Please design the throat insert of a compressed-air lubricator. It leads up to 750 l/min of free air, at 6 bar, onto a rubber flap and holds that flap in place.

The datum is a shoulder in the zinc body. Upstream of it lies an 11.2 mm bore, 4.4 mm long, which then opens to 11.8 mm; downstream the bore is 8.2 mm.

The flap's rim is 11.1 mm outside, 9.6 mm inside and 1.4 mm thick. It lies against the shoulder and must end up squeezed to 1.2 mm, whatever force is used in assembly. Its tongue is 6.6 mm across and 1 mm thick, and stands on a 4 mm wide hinge that must point straight down. At rest the tongue should nearly cover the throat, yet let some air flow back; in use it swings downstream.

As the worst case, let 16 bar act across the whole 11.2 mm bore, 158 N in either direction. There is VG32 mineral oil in the air; 5 to 45 °C. Yearly need: 20,000.

The flap's squeeze must not depend on the press, so the insert has a nose, 1.2 mm long, that lands on the shoulder. It is 9.2 mm outside, to slip into the flap's 9.6 mm rim and carry it in, and 7.4 mm inside, which clears the tongue by 0.4 mm. A 4 mm gap in the nose takes the hinge and keeps it at the bottom.

The throat is 6.9 mm, 0.15 mm larger all round than the tongue. A cone from a 9 mm mouth leads into it over a rounded edge.

Under 158 N the nose bears on about 11.6 mm² of shoulder, or 14 MPa. Acetal carries that and stands the oil. Against backflow, the 11.3 mm body is a press fit in the 11.2 mm bore, with a tapered leading edge. That alone won't hold 158 N: about 10 MPa on 70 mm², with a friction of 0.2, gives 140 N when new, and less as the acetal creeps. At 3.8 mm overall it leaves 0.6 mm of bore, whose edge must therefore be staked over it. Six lugs, 2 mm wide and reaching 0.3 mm inwards, bear on 3.6 mm², or 44 MPa under the full 158 N, which acetal stands for a short time.

It is injection-moulded. Mouth and nose both open outwards from the throat, so two plain mould halves meet there and no slide is needed.

The model, in build123d:

```python
"""Venturi. Its nose carries the flap in, by the hinge in its gap, and lands on the body's shoulder; that sets the squeeze of the flap's rim.

z runs downstream from the insert's upstream face, so the shoulder lies at z = 3.8; -Y is down.
VENTURI_X and FLAP_X are the places of that face and of the shoulder along the flow, from the middle of the body.
"""

from build123d import *

GLAND = 1.2  # length of the nose, and thickness of the flap's rim once squeezed
VENTURI_D = 11.2
VENTURI_X = -4.4
THROAT_D = 6.9
VENTURI_NOSE = (9.2, 7.4)
FLAP_X = -0.6
FLAP_BORE = 9.6
HINGE_W = 4
CUT = Mode.SUBTRACT


def turned(*outline, mode=Mode.ADD, at=Location()):
    """Revolves corners (diameter, z) or (diameter, z, radius) about the z axis of at."""
    with BuildSketch() as section:
        Polygon(*[(d / 2, z) for d, z, *_ in outline], align=None)
        for d, z, radius in (corner for corner in outline if len(corner) == 3):
            fillet(section.vertices().sort_by_distance((d / 2, z, 0))[0], radius)
    return revolve(at * (Plane.XZ * section.sketch), Axis.Z.located(at), mode=mode)


length, (nose, mouth) = FLAP_X - VENTURI_X, VENTURI_NOSE
face = length - GLAND
with BuildPart() as venturi:
    turned((FLAP_BORE - 0.6, 0), (VENTURI_D + 0.1, 0), (VENTURI_D + 0.1, face - 0.6), (VENTURI_D - 0.3, face), (nose, face), (nose, length),
           (mouth, length), (mouth, face), (THROAT_D, face), (THROAT_D, face - 1, 1.5))
    with BuildSketch(Plane.XY.offset(face)):
        Rectangle(HINGE_W, VENTURI_D / 2, align=(Align.CENTER, Align.MAX))
    extrude(amount=GLAND, mode=CUT)

result = venturi.part
```
